In a three-position light switch this is the sliding piece, moving 4 mm to each side of the middle in a nylon trough 13.8 mm wide that runs from 11.3 mm left to 9.7 mm right of the datum, the middle of the trough's floor. Stud faces lie 5.3 mm above the floor, in pairs 0.8 and 4.8 mm to the left; two sprung bridges (7 × 2.6 mm, on springs 2.4 mm in diameter, 4.4 mm from stud face to spring seat) must join neither pair at right, the first in the middle and both at left. One side wall has notches 1 mm deep, their flanks at 26° to the wall, 8.7, 4.7 and 0.7 mm to the left for a 3 mm ball on a 2.8 × 9 mm spring. Outside, through a slot 11.1 × 5.8 mm in the 1.2 mm floor, a knob takes up to 100 N from the thumb, and its window in the housing stops it at both ends of the travel; it has a 2.4 × 5.5 mm socket ending 6.8 mm out, and two barbed prongs 3.8 mm wide, their outer faces 5.85 mm from the middle and their barbs catching 3.6 mm in. The prongs pass through two more slots in the floor, 12.6 mm long and from 4.45 to 7.36 mm to each side of the middle. Yearly need: 100,000.

Sliding on nylon for years points to acetal. The block is 12.6 × 13.4 × 4.8 mm, which leaves 0.2 mm on each side of the trough and 4.2 mm at each end for the travel.

The switching order fixes the bridges: one 0.8 mm left of the middle, the other 3.2 mm right. Each has a pocket 7.4 × 3.0 mm and 2.6 mm deep, with a 2.6 mm spring bore that leaves a 0.9 mm floor.

The ball's bore, 3.2 mm, comes in from the side at 4.7 mm left, in line with the middle notch. That leaves 0.8 mm to the nearest pocket and 0.8 mm to the end.

A stem of 2.3 × 5.4 mm reaches 6 mm out through the floor into the knob, so the thumb's push comes through solid material. Two slots with ledges take the knob's prongs. The block is moulded flat, with a single slide for the ball's bore.

The part in CadQuery (millimetres):

```python
"""Light carrier. It holds two bridges and the detent ball"""

from math import cos, radians, sqrt
import cadquery as cq

FINE_DRAFT = 0.5
PLAY = 0.2  # on each side of a moulded piece that slides
STUD_PROUD = 0.1
STRIP_T = 0.4
BRIDGE_L = 7
BRIDGE_W = 2.6
PIP_H = 0.4
POCKET_L, POCKET_W, POCKET_DEEP = BRIDGE_L + 2 * PLAY, BRIDGE_W + 2 * PLAY, 2.6
BALL_D, BALL_BORE = 3, 3.2
CONTACT_SPRING = dict(wire=0.3, outer=2.4, active_coils=4, free_length=4.6, fitted_length=3.6)
DETENT_SPRING = dict(wire=0.45, outer=2.8, active_coils=7, free_length=10.3, fitted_length=9)  # unloaded, it leaves the ball in the bore's mouth
BALL_SEAT = sqrt((BALL_D / 2) ** 2 - (DETENT_SPRING["outer"] / 2 - DETENT_SPRING["wire"]) ** 2)  # ball's centre to spring's end
DETENT_REACH = BALL_SEAT + DETENT_SPRING["fitted_length"]
CONTACT_REACH = PIP_H + STRIP_T + CONTACT_SPRING["fitted_length"]
STEP = 4
PRONG_W = 3.8
PRONG_Y = 5.85
BARB_Z = 3.6
STEM_W, STEM_H, STEM_END = 2.3, 5.4, -6  # the carrier's stem fits into the knob's ridge and takes the thumb's force
CARRIER_X, CARRIER_H, CARRIER_T = (-7.1, 5.5), 13.4, 4.8
LIGHT_BRIDGES, LIGHT_BALL_X = (-0.8, -0.8 + STEP), -4.7
NOTCH = 1
NOTCH_RAMP = 26
CASE_Y = CARRIER_H / 2 + PLAY
LIGHT_FACE = 5.4
LIGHT_BALL_Y = -(CASE_Y + NOTCH) + BALL_D / 2 / cos(radians(NOTCH_RAMP))

plate_outline = cq.Sketch().rect(CARRIER_X[1] - CARRIER_X[0], CARRIER_H).vertices().fillet(0.6)
stem_outline = cq.Sketch().rect(STEM_H, STEM_W).vertices().fillet(0.5)

plate = (
    cq.Workplane("XY", origin=(sum(CARRIER_X) / 2, 0, 0))
    .placeSketch(plate_outline)
    .extrude(CARRIER_T, taper=FINE_DRAFT)
)
stem = cq.Workplane("YX").placeSketch(stem_outline).extrude(-STEM_END, taper=FINE_DRAFT)

bridge_points = [(x, 0) for x in LIGHT_BRIDGES]
top = cq.Workplane("XY", origin=(0, 0, CARRIER_T))
pockets = top.pushPoints(bridge_points).rect(POCKET_W, POCKET_L).extrude(-POCKET_DEEP)
spring_holes = (
    top.pushPoints(bridge_points)
    .circle(BRIDGE_W / 2)
    .extrude(LIGHT_FACE - STUD_PROUD - CONTACT_REACH - CARRIER_T)
)

# the knob's prongs catch on these ledges
prong_slots = (
    cq.Workplane("XY")
    .pushPoints([(0, side * (PRONG_Y - 0.66)) for side in (-1, 1)])
    .rect(PRONG_W + 0.25, 1.38)
    .extrude(CARRIER_T)
)
ledges = (
    cq.Workplane("XY", origin=(0, 0, BARB_Z - 0.1))
    .pushPoints([(0, side * (PRONG_Y + 1)) for side in (-1, 1)])
    .rect(PRONG_W + 0.25, 2)
    .extrude(CARRIER_T - BARB_Z + 0.1)
)

ball_bore = (
    cq.Workplane("ZX", origin=(LIGHT_BALL_X, -CARRIER_H / 2, CARRIER_T / 2))
    .circle(BALL_BORE / 2)
    .extrude(CARRIER_H / 2 + LIGHT_BALL_Y + DETENT_REACH, taper=FINE_DRAFT)
)

carrier = (
    plate.union(stem)
    .cut(pockets)
    .cut(spring_holes)
    .cut(prong_slots)
    .cut(ledges)
    .cut(ball_bore)
)

result = carrier
```
